This frame holds a pipette's drive in line inside its grip, about 22 × 29 mm inside at the lower end; 10,000 a year. Measure z up the axis from the grip's end. At −6.5 a tip holder's 15.7 mm flange bears upward with 50 N, clamped by a nut with a 17 × 1 thread; its 13.75 mm cap reaches 8.5 mm further up. A slider with an 8.2 mm tube and a 9.2 mm square block must not turn; the block's underside travels from 5.8, its lower stop, to 34.5. A 20 mm square motor sits at 50, with a 15 mm pilot and M2 holes 15.4 mm apart; the 8 mm hub of its lead screw turns from 40 to 48. A 4 mm rod slides 13.4 mm behind the axis. A sensor is screwed on at x ±7, z 8.8, 5.6 mm behind the axis. The housing's screws cross the axis plane at x ±8.8, z 19.6 and 37.9, tilted 22°. Two ribs on the housing's front wall, at x ±4, reach to 8.3 mm before the axis; their lower ends, at 1.9, can take the 50 N.

Motor, slider and tip holder must share one axis, so one stiff moulding carries all three. PBT with 30% glass shrinks little and creeps little under the screws.

The mould opens front to back, which leaves the middle as an open frame of two 1.8 mm rails. They pass the slider's block with 0.12 mm a side and keep it from turning. One slide from above forms the motor's seat. One from below forms the nose's bore, the rod's guide and the way for the motor's screws.

The nose carries the nut's thread outside and a 14 mm bore for the cap. Its roof is the slider's lower stop.

A 2 mm foot shuts the grip's end and passes the 50 N to the housing. Four tabs on the rails have faces tilted by 22° to lie flat on the housing's bosses. Their holes are slots along the mould's own pull.

The part in FreeCAD (millimetres):

```python
"""Chassis."""

import math
import FreeCAD as App
import Part
from FreeCAD import Vector

TILT = 22
FACE_TURN = App.Rotation(Vector(1, 0, 0), 90 - TILT)
FACE_UP, FACE_OUT = FACE_TURN.multVec(Vector(0, 1, 0)), FACE_TURN.multVec(Vector(0, 0, 1))
HEAD = App.Placement(Vector(0, -7, 286), FACE_TURN)
ROWS = [(-112, 12.4, 39, 53, 73, 2.5, 2.3), (-66, 13.7, 18.5, 34.2, 55.2, 2.7, 2.3), (-36, 14.3, 5.5, 22.1, 43.7, 2.7, 2.4),
        (-24, 14.9, 0.6, 17.8, 39.4, 2.7, 2.6), (-12, 16.4, -3, 14.4, 36, 2.8, 3.1), (0, 18.7, -4.3, 11.5, 34.2, 3, 4),
        (15, 21, -4.3, 9.2, 33.5, 3.2, 5), (35, 22.2, -4.3, 8, 33.5, 3.4, 5.5), (53.5, 22.2, -4.3, 8, 33.5, 3.4, 5.5)]
CROWN_R = 7
CROWN = [(0.43, 0.11, 0.9, 0.97), (0.71, 0.34, 0.7, 0.88), (0.9, 0.7, 0.42, 0.62), (1, 1.4, 0.12, 0.08)]  # rise, inset, share of both depths
WALL = 1.6
FACE_WALL = 2.4
DRAFT = 1.5
EDGE = 1.3
GRIP_Z = 173
PILOT = 1.55
CLEAR = 2.2
BOSS_D = 4.2
WELL_D = 4.2
pair = lambda x, y: [(-x, y), (x, y)]
GRIP_SCREWS, CHASSIS_SCREWS, TAB_T = pair(8.8, -84), pair(8.8, -67), 2.4  # both pairs clamp tabs of the chassis on bosses of the front shell
tab_depth = lambda places: (HEAD.Base.y + places[0][1] * FACE_UP.y) / FACE_OUT.y  # where these screws pass the piston's axis
NOSE_Z = 166.5
NUT_THREAD = (17, 1)
PISTON_Z = 103.3
PISTON_L = 42
PISTON_HEAD = (9, 2)
BLOW_OUT = 2.5
LOWEST = -BLOW_OUT - 0.5
MAGNET_Z = PISTON_Z + PISTON_L + PISTON_HEAD[1]
SLIDER_Z = MAGNET_Z + 0.2
ROOF_Z = 178.8
SLIDER_W = 9.2
TUBE_D = 8.2
TUBE_L = ROOF_Z - LOWEST - SLIDER_Z
HUB_D = 8
MOTOR_Z = 223
MOTOR_W = 20
MOTOR_HOLES = 15.4
MOTOR_PILOT = (15, 1.5)
CORNERS = [(x * MOTOR_HOLES / 2, y * MOTOR_HOLES / 2) for x in (-1, 1) for y in (-1, 1)]
PLATE_T, FOOT_T, RAIL_T, RAIL_W = 3.2, 2, 1.8, 10
SENSOR_AT = (0, 5.6, SLIDER_Z + TUBE_L)
SENSOR_EAR = 7
ROD_D = 4
ROD_Y = 13.4
LUG_D = 7.4
TOOL_DRAFT = 0.6


def profile(*points):
    """Half a section through a round piece, from (diameter, z)."""
    corners = [Vector(d / 2, 0, z) for d, z in points]
    return Part.Face(Part.makePolygon(corners + corners[:1]))


def turned(*points):
    """A round piece about the z axis, from (diameter, z)."""
    return profile(*points).revolve(Vector(0, 0, 0), Vector(0, 0, 1), 360)


def rectangle(width, height, radius=0, z=0):
    """The outline of a rectangle around the z axis, with round corners if it has a radius."""
    x, y = width / 2, height / 2
    if radius <= 0:
        return Part.makePolygon([Vector(x, y, z), Vector(-x, y, z), Vector(-x, -y, z), Vector(x, -y, z), Vector(x, y, z)])
    arcs, bevel = [], radius * (1 - math.sqrt(0.5))
    for i, j in ((1, 1), (-1, 1), (-1, -1), (1, -1)):
        arc = [Vector(i * x, j * (y - radius), z), Vector(i * (x - bevel), j * (y - bevel), z), Vector(i * (x - radius), j * y, z)]
        arcs.append(arc if i * j > 0 else arc[::-1])
    edges = []
    for arc, after in zip(arcs, arcs[1:] + arcs[:1]):
        edges += [Part.Arc(*arc).toShape(), Part.LineSegment(arc[2], after[0]).toShape()]
    return Part.Wire(edges)


def slot(length, radius, z=0):
    """The outline of a slot along y, from the distance of its centres."""
    a, r = length / 2, radius
    return Part.Wire([Part.Arc(Vector(r, a, z), Vector(0, a + r, z), Vector(-r, a, z)).toShape(),
                      Part.LineSegment(Vector(-r, a, z), Vector(-r, -a, z)).toShape(),
                      Part.Arc(Vector(-r, -a, z), Vector(0, -a - r, z), Vector(r, -a, z)).toShape(),
                      Part.LineSegment(Vector(r, -a, z), Vector(r, a, z)).toShape()])


def drafted(width, height, depth, radius=0):
    """A block that narrows both ways from the XZ plane."""
    inset = depth * math.tan(math.radians(TOOL_DRAFT))
    sections = [rectangle(width - 2 * i, height - 2 * i, radius - i if radius else 0, z)
                for i, z in ((inset, -depth), (0, 0), (inset, depth))]
    return Part.makeLoft(sections, True, True).rotated(Vector(0, 0, 0), Vector(1, 0, 0), 90)


def running(steps):
    """The sums of the steps so far, from 0."""
    run = [0]
    for step in steps:
        run.append(run[-1] + step)
    return run


def even(rows, count=44):
    """Rows at steps that shorten toward the last, on curves through the given ones that never overshoot them."""
    steps = [math.hypot(b[0] - a[0], b[1] - a[1], (b[4] - a[4]) / 2) for a, b in zip(rows, rows[1:])]
    rates = [[(v - u) / h for u, v in zip(a, b)] for a, b, h in zip(rows, rows[1:], steps)]
    slopes = [rates[0], *([2 * p * q / (p + q) if p * q > 0 else 0 for p, q in zip(a, b)] for a, b in zip(rates, rates[1:])), rates[-1]]
    run = running(steps)
    for i in range(count):
        s = run[-1] * (1 - (1 - i / (count - 1)) ** 1.2)
        k = min(sum(r <= s for r in run), len(steps)) - 1
        t, h = (s - run[k]) / steps[k], steps[k]
        yield [(1 + 2 * t) * (1 - t) ** 2 * a + t * (1 - t) ** 2 * h * p + t * t * (3 - 2 * t) * b + t * t * (t - 1) * h * q
               for a, b, p, q in zip(rows[k], rows[k + 1], slopes[k], slopes[k + 1])]


def laid(inset):
    """The housing's rows, so far inside its skin, closed by the crown."""
    rows, radius = [], CROWN_R - inset
    for before, (y, half, front, seam, back, *full), after in zip([ROWS[0], *ROWS], ROWS, [*ROWS[1:], ROWS[-1]]):
        across = lambda i: inset * math.hypot(1, (after[i] - before[i]) / (after[0] - before[0]))
        rows.append((y, half - across(1), front + across(2), seam, back - across(4), *full))
    y, half, front, seam, back, *full = rows[-1]
    return list(even(rows + [(y + radius * rise, half - radius * side, seam + (front - seam) * f, seam, seam + (back - seam) * b, *full)
                             for rise, side, f, b in CROWN]))


def arch(y, half, foot, crest, n, face, spans):
    """Half a section: a superellipse from the depth foot to crest, which leans in by the draft and is flattened at the depth face."""
    lean = math.tan(math.radians(DRAFT)) * abs(foot - crest)
    blend = lambda d: max(d, 0) if abs(d) > EDGE else (d + EDGE) ** 2 / (4 * EDGE)
    turns = [k * math.pi / 400 for k in range(401)]
    rise = [0, *(math.sin(t) ** (2 / n) for t in turns[1:-1]), 0]
    fine = [Vector((half - lean * r) * math.copysign(abs(math.cos(t)) ** (2 / n), math.cos(t)), y, -face - blend(foot + (crest - foot) * r - face))
            for t, r in zip(turns, rise)]
    run = running([(b - a).Length for a, b in zip(fine, fine[1:])])
    points = [fine[0]]
    for k in range(1, spans):
        s = run[-1] * k / spans
        i = sum(r <= s for r in run) - 1
        points.append(fine[i] + (fine[i + 1] - fine[i]) * ((s - run[i]) / (run[i + 1] - run[i])))
    points.append(fine[-1])
    ways = [Vector(-lean, 0, way * (foot - crest)).normalize() * (run[-1] / spans) for way in (1, -1)]
    curve = Part.BSplineCurve()
    curve.interpolate(Points=points, Parameters=[float(k) for k in range(spans + 1)], InitialTangent=ways[0], FinalTangent=ways[1])
    return Part.Wire([curve.toShape(), Part.LineSegment(fine[-1], fine[0]).toShape()])


def form(side, inset=0, past=0):
    """The front (1) or rear (-1) half of the housing's body, inset from its skin and reaching past the seam."""
    sections = [arch(y, half, seam + past, front, n_front, inset * FACE_WALL / WALL, 28) if side > 0 else arch(y, half, seam - past, back, n_back, -9, 16)
                for y, half, front, seam, back, n_front, n_back in laid(inset)]
    return Part.makeLoft(sections, True, False, False, 8)


def girth(half, z):
    """The curve in which a level cuts one half of the grip."""
    level = Part.makePlane(80, 80, Vector(-40, -40, z))
    return max(level.common(half.transformed(HEAD.toMatrix())).Edges, key=lambda e: e.Length)


def chassis_tabs(places):
    """Two tabs on the rails, whose faces lean as the bosses do; a slot along the chassis's own pull passes each screw."""
    depth, x = tab_depth(places), places[1][0]
    z = on_face(depth, *places[1]).z - GRIP_Z
    block = drafted(5.2, 5.8, 4, 0.6)
    tabs = Part.makeCompound([block.translated(Vector(*at)) for at in ((-x + 0.3, 0, z), (x - 0.3, 0, z))])
    hole = Part.Face(slot(0.8, CLEAR / 2, -4)).extrude(Vector(0, 0, 8)).rotated(Vector(0, 0, 0), Vector(1, 0, 0), 90)
    tabs = tabs.cut([hole.translated(Vector(i, 0, z)) for i in (-x, x)])
    slab = Part.makeBox(30, TAB_T, 10, Vector(-15, -TAB_T / 2, -5))
    slab = slab.rotated(Vector(0, 0, 0), Vector(1, 0, 0), -TILT).translated(Vector(0, 0, z))
    return tabs.common(slab)


def chassis_bores():
    """From above: the motor's seat and holes, and a slot for the rod. From below: the room for the piston's cap, the rod's guide, and a way for the motor's screws."""
    roof, top, nose, guide = ROOF_Z - GRIP_Z, MOTOR_Z - GRIP_Z, NOSE_Z - GRIP_Z, ROD_D / 2 + 0.1
    seat = MOTOR_PILOT[1] + 0.1
    rod_slot = Part.makeLoft([slot(0.6, guide, top), slot(0.6, guide - PLATE_T * math.tan(math.radians(0.5)), top - PLATE_T)], True, True)
    upper = [Part.makeCylinder(MOTOR_PILOT[0] / 2 + 0.05, seat, Vector(0, 0, top - seat)),
             Part.makeCylinder(HUB_D / 2 + 0.4, PLATE_T, Vector(0, 0, top - PLATE_T)),
             *[Part.makeCylinder(CLEAR / 2, PLATE_T, Vector(x, y, top - PLATE_T)) for x, y in CORNERS],
             rod_slot.translated(Vector(0, ROD_Y, 0))]
    lower = [turned((0, nose), (14, nose), (13.8, roof - 1.8), (TUBE_D + 0.3, roof - 1.8), (TUBE_D + 0.3, roof), (0, roof)),
             Part.makeCylinder(guide, FOOT_T - nose, Vector(0, ROD_Y, nose)),
             *[Part.makeCylinder(WELL_D / 2, FOOT_T - nose, Vector(x, y, nose)) for x, y in CORNERS]]
    return upper + lower


def foot_outline():
    """The chassis's foot shuts the end of the grip."""
    edges = [girth(form(side, WALL + 0.12, 1.6), GRIP_Z) for side in (1, -1)]
    spots = [p - Vector(0, 0, GRIP_Z) for edge in edges for p in edge.discretize(14)[1:-1]]
    curve = Part.BSplineCurve()
    curve.interpolate(Points=sorted(spots, key=lambda p: math.atan2(p.y, p.x)), PeriodicFlag=True)
    return Part.Face(Part.Wire([curve.toShape()]))


def on_face(depth, x=0, y=0):
    return HEAD.multVec(Vector(x, y, -depth))


roof, top, gap = ROOF_Z - GRIP_Z, MOTOR_Z - GRIP_Z, SLIDER_W / 2 + 0.12
nose = NOSE_Z - GRIP_Z

foot = drafted(30, FOOT_T, 20).translated(Vector(0, 0, FOOT_T / 2))
foot = foot.common(foot_outline().extrude(Vector(0, 0, FOOT_T)))

seat = Part.Face(rectangle(MOTOR_W, MOTOR_W, (MOTOR_W - MOTOR_HOLES) / 2)).extrude(Vector(0, 0, PLATE_T))
lug = Part.Face(slot(7, LUG_D / 2)).extrude(Vector(0, 0, PLATE_T)).translated(Vector(0, ROD_Y - 3, 0))
plate = seat.fuse(lug).removeSplitter().translated(Vector(0, 0, top - PLATE_T))
plate = plate.common(drafted(30, 2 * PLATE_T, 20).translated(Vector(0, 0, top)))

rail = drafted(RAIL_T, top - PLATE_T - roof + 1, RAIL_W / 2)
rails = [rail.translated(Vector(x, 0, z)) for x, z in pair(gap + RAIL_T / 2, (roof + top - PLATE_T) / 2)]
thread = turned((0, nose), (NUT_THREAD[0], nose), (NUT_THREAD[0], roof - 0.3), (TUBE_D + 1, roof), (0, roof))
chassis = foot.multiFuse([plate, thread, *rails]).removeSplitter()
chassis = chassis.cut(chassis_bores()).removeSplitter()
tabs = chassis_tabs(GRIP_SCREWS).Solids + chassis_tabs(CHASSIS_SCREWS).Solids
chassis = chassis.multiFuse(tabs).removeSplitter()

ears = pair(SENSOR_EAR, SENSOR_AT[2] - GRIP_Z)
boss_end = BOSS_D / 2 - SENSOR_AT[1] * math.tan(math.radians(TOOL_DRAFT))
bosses = [Part.makeCone(BOSS_D / 2, boss_end, SENSOR_AT[1], Vector(x, 0, z), Vector(0, way, 0)) for x, z in ears for way in (1, -1)]
chassis = chassis.multiFuse(bosses).removeSplitter()
pilots = [Part.makeCylinder(PILOT / 2 + 0.05, 2 * SENSOR_AT[1], Vector(x, -SENSOR_AT[1], z), Vector(0, 1, 0)) for x, z in ears]
chassis = chassis.cut(pilots).removeSplitter()

result = chassis
Part.show(result)
```
